This is the main board of a cabinet's top, 3,000 a year. Take the case's left front corner as datum, x to the right and y to the back.

The board rests on four posts, each 45 mm square, at the corners of an 846 x 290 mm case. It also meets two uprights, 19 mm wide and 40 mm deep, at x 423, running from y 2 to 42 and from y 250 to 290. Separate strips 22 mm wide will be glued to its front and both ends, and their outer edges must stand 34 mm outside the case. A crown moulding will be glued under both the board and the strips, round the front and ends of the case. At the rear the board has to cover a 9 mm back panel that sits behind the posts.

People will put 500 N on it, about 51 kg, perhaps all in the middle. Room humidity swings with the seasons, and the strips' corner joints must stay closed. The buyer fits it with a screwdriver, and no fixing may show from above.

A solid board this deep would swell about 3 mm with the seasons and force the strips' corners open, so I use veneered plywood. Taking 22 mm of strip off each end and the front leaves 870 x 311 mm.

It is 15 mm thick. With 500 N in the middle of the 756 mm between the posts, bending stress is 500 x 756 / 4 over 311 x 15² / 6, or about 8 MPa, without counting any help from the strips or uprights.

All holes are drilled from below and stop short of the face. Over each post there is a 5 mm pilot, 12 mm deep, for a cam bolt, and a 6 mm dowel hole, 11 mm deep. The bolt pulls the board down and the dowel locates it. Each middle upright gets one dowel hole. The board is sawn square, with no edge profile, since the strips cover every edge but the rear.

CAD program (OpenSCAD, mm):

```openscad
// Top. Here x runs from the middle of the case (the brief's x 423), y from its front, and z up from the board's underside.

$fn = 96;

CASE_W = 846;
CASE_D = 290;
STOCK = 19;  // planed pine of rails, doors, mullions and drawer fronts
SETBACK = 2;
POST = 45;
TOP_T = 15;
OVERHANG = 34;
EDGING = 22;  // solid pine round the top's plywood; the crown is glued under both and straps their joint
RAIL_W = 40;
BACK_T = 9;
TOP_W = CASE_W + 2 * OVERHANG;
TOP_D = OVERHANG + CASE_D + BACK_T;
// the top's plywood
CORE_W = TOP_W - 2 * EDGING;
CORE_D = TOP_D - EDGING;
CORE_Y = EDGING - OVERHANG;
BOLT_PILOT = 5;
BOLT_DEEP = 12;
SMALL = 6;
DOWEL_IN_FACE = 10;
FACE_DEEP = DOWEL_IN_FACE + 1;
// from a post's outer corner
TOP_CAM_Y = 20;
TOP_DOWEL = [14, 14];
MULLION_DOWELS = [SETBACK + RAIL_W / 2, CASE_D - RAIL_W / 2];
BOTH = [-1, 1];
EPS = 0.01;

// Holes in the underside.
module holes(points, d, depth) {
    for (p = points)
        translate([p[0], p[1], -EPS])
            cylinder(d = d, h = depth + EPS);
}

// The same point on the left front, right front, left rear and right rear post.
function on_posts(x, y) =
    [for (depth = [y, CASE_D - y], s = BOTH) [s * (CASE_W / 2 - x), depth]];

difference() {
    translate([-CORE_W / 2, CORE_Y, 0])
        cube([CORE_W, CORE_D, TOP_T]);
    holes(on_posts(POST - STOCK / 2, TOP_CAM_Y), BOLT_PILOT, BOLT_DEEP);
    holes(concat(on_posts(TOP_DOWEL[0], TOP_DOWEL[1]), [for (y = MULLION_DOWELS) [0, y]]), SMALL, FACE_DEEP);
}
```
